Tube guards close the four sides of the mower's deck. Each hangs between two steel brackets, held by four M8 bolts, and the guard is narrower than the space between the brackets. We need the piece that fills the gap at each bolt.

From the bracket's inner face, the datum, it is 14 mm to the near side of the guard's upright, a round tube of 20 mm. Bracket and tube have bolt holes of 9 and 8.5 mm.

If a hirer drives against a post, the middle of the guard's bottom bar takes all the push the tyres can give, 3.1 kN. The bolts sit 51 and 91 mm above that bar, so each lower one takes 3.6 kN, square to it and acting at the tube's middle. It has a wing nut. Guards come off for cleaning, often with wet gloves. 4,800 a year.

Without support, the bolt would bend across the gap and the brackets would be drawn inward. A ring exactly 14 mm long lets the bolt clamp bracket, ring and tube into one stack.

The push acts 24 mm from the bracket: 3.6 kN × 24 mm = 86 N·m. With a 20 mm ring bored 8.5 mm, it takes 86 N·m ÷ 2.95 mm = 29 kN of clamping to keep the face from lifting, and at 9 kN the ring already tips on its edge. A fully tightened M8 bolt of class 8.8 gives about 17 kN and a wing nut far less, so a hard knock opens the joint: to be tested. A smaller ring would open sooner. 20 mm is also the tube's own width, so nothing stands out to catch grass.

The bore is 8.5 mm, like the hole in the tube, so the bolt slides through without hunting. Both ends are alike, with 0.5 mm chamfers, and it can't be fitted the wrong way round.

At 4,800 a year, free-cutting bar on an automatic lathe suits it well. Zinc plating stands the washing, and the bolt rubbing in and out.

The model, in FreeCAD:

```python
"""Guard spacer."""

import FreeCAD as App
import Part
from FreeCAD import Vector

TUBE_D = 20
FLANK_X = 220
GUARD_X = 196
GUARD_HOLE = 8.5

GUARD_SPACER_L = FLANK_X - GUARD_X - TUBE_D / 2

part = Part.makeCylinder(20 / 2, GUARD_SPACER_L)
part = part.cut(Part.makeCylinder(GUARD_HOLE / 2, GUARD_SPACER_L + 2, Vector(0, 0, -1)))
rims = [e for e in part.Edges if isinstance(e.Curve, Part.Circle)]
part = part.makeChamfer(0.5, rims)

result = part
Part.show(result)
```
